- In a two-finger gripper, this lever swings one finger and drives the other finger's lever through teeth.
- Datum: its fixed pivot, with X toward the finger's pivot, 31 mm away. Both pivots are 3.95 mm shoulder screws.
- Thickness on the pivots: 2.5 mm.
- Motor pinion: 10 teeth, module 1.25, 20 degree pressure angle, shifted 0.3 module, at 19.125 mm. Seen from the lever it moves from 163 to 220 degrees.
- The other lever: 25 mm away, turning equally the opposite way. It moves from 91 to 148 degrees. With the two arms parallel it would stand at 90 degrees, with one of its teeth pointing straight at this pivot.
- The pinion turns twice as far as the lever.
- Torque at the pinion: up to 0.24 N m, often held.
- Greased, indoors, 2,000 a year.

Twice the pinion's teeth gives 20 on the full circle. At module 1.25 that is a pitch radius of 12.5 mm, which also suits the equal lever 25 mm away. One set of teeth serves both meshes.

I mill it from 6061-T6. The pinion pushes with 0.24 / 0.0064 = 38 N, and on a tooth 2.5 mm wide that bends the root with about 40 MPa. The alloy yields near 275.

The two meshes work between 91 and 220 degrees, and neighbouring teeth must be in place at both ends. The fan starts at 63 degrees and has 15 teeth, so it runs on well past the last contact. That start also puts teeth at 81 and 99 degrees, and so a gap at 90 for the other lever's tooth; half a tooth out, the fingers' levers would differ by 9 degrees. The tooth gaps have round roots, and the teeth are thinned by 0.1 mm for backlash.

The arm is 7 mm wide with 4 mm holes. If its finger alone is blocked, the tip carries the whole 0.48 / 0.031 = 15 N. Fillets of 1.5 mm blend it into the toothed part.

CAD program (OpenSCAD, mm):

```openscad
// Drive crank.

$fn = 96;

CLAW_PLATE = 2.5;
MODULE = 1.25;
CRANK_TEETH = 20;
BACKLASH = 0.1;
PRESSURE_ANGLE = 20;
DRIVE_TEETH = [63, 15];  // angle of the first tooth, number of teeth
CRANK_L = 31;
EYE_D = 7;
PIVOT_D = 4;
FILLET_R = 1.5;
eps = 0.01;

function polar(r, angle) = r * [cos(angle), sin(angle)];

// Three points of an involute flank, from the base circle to the tip: [radius, degrees from the tooth's middle].
function flank(teeth) =
    let (
        deg = 180 / PI,
        pitch_r = MODULE * teeth / 2,
        base_r = pitch_r * cos(PRESSURE_ANGLE),
        tip_r = pitch_r + MODULE,
        half = ((MODULE * PI / 2 - BACKLASH) / (2 * pitch_r) + tan(PRESSURE_ANGLE)) * deg - PRESSURE_ANGLE
    )
    [for (r = [base_r, (base_r + tip_r) / 2, tip_r])
        let (t = acos(min(1, base_r / r))) [r, half - tan(t) * deg + t]];

function root_radius(teeth) = MODULE * (teeth / 2 - 1.25);

// Signed angle from vector p to vector q.
function turn(p, q) = atan2(cross(p, q), p * q);

// Arc from a through b to c in n steps, without its last point.
function arc(a, b, c, n) =
    let (
        u = b - a,
        v = c - a,
        o = a + [v.y * (u * u) - u.y * (v * v), u.x * (v * v) - v.x * (u * u)] / (2 * cross(u, v)),
        from = atan2(a.y - o.y, a.x - o.x),
        sweep = turn(a - o, b - o) + turn(b - o, c - o)
    )
    [for (i = [0 : n - 1]) o + polar(norm(a - o), from + sweep * i / n)];

step = 360 / CRANK_TEETH;
root = root_radius(CRANK_TEETH);
side = flank(CRANK_TEETH);
base_r = side[0][0];
base_a = side[0][1];
tip_r = side[2][0];
tip_a = side[2][1];
gap_steps = 32;

// Round root between two teeth, centred on the angle mid.
function gap(mid) =
    let (a = step / 2 - base_a)
    arc(polar(base_r, mid - a), polar(root, mid), polar(base_r, mid + a), gap_steps);

// One tooth with half a round root on both sides.
function tooth(at) =
    let (
        before = gap(at - step / 2),
        after = gap(at + step / 2),
        rise = [for (s = side) polar(s[0], at - s[1])],
        fall = [for (s = side) polar(s[0], at + s[1])]
    )
    concat(
        [for (i = [gap_steps / 2 : gap_steps - 1]) before[i]],
        arc(rise[0], rise[1], rise[2], 8),
        arc(polar(tip_r, at - tip_a), polar(tip_r, at), polar(tip_r, at + tip_a), 6),
        arc(fall[2], fall[1], fall[0], 8),
        [for (i = [0 : gap_steps / 2 - 1]) after[i]]
    );

// A fan of involute teeth, closed by the bare root circle.
module crank_teeth(first, count) {
    start = first - step / 2;
    end = first + (count - 0.5) * step;
    polygon(concat(
        [for (k = [0 : count - 1]) each tooth(first + k * step)],
        arc(polar(root, end), polar(root, (end + start + 360) / 2), polar(root, start), 32)
    ));
}

module arm() {
    hull()
        for (x = [0, CRANK_L])
            translate([x, 0]) circle(d = EYE_D);

    // fillets between the arm and the root circle
    y = EYE_D / 2 + FILLET_R;
    x = sqrt(pow(root + FILLET_R, 2) - y * y);
    difference() {
        polygon([[0, 0], [x, -y], [x, y]]);
        for (s = [-1, 1])
            translate([x, s * y]) circle(FILLET_R);
    }
}

module crank() {
    difference() {
        linear_extrude(CLAW_PLATE) {
            crank_teeth(DRIVE_TEETH[0], DRIVE_TEETH[1]);
            arm();
        }
        for (x = [0, CRANK_L])
            translate([x, 0, -eps]) cylinder(d = PIVOT_D, h = CLAW_PLATE + 2 * eps);
    }
}

crank();
```
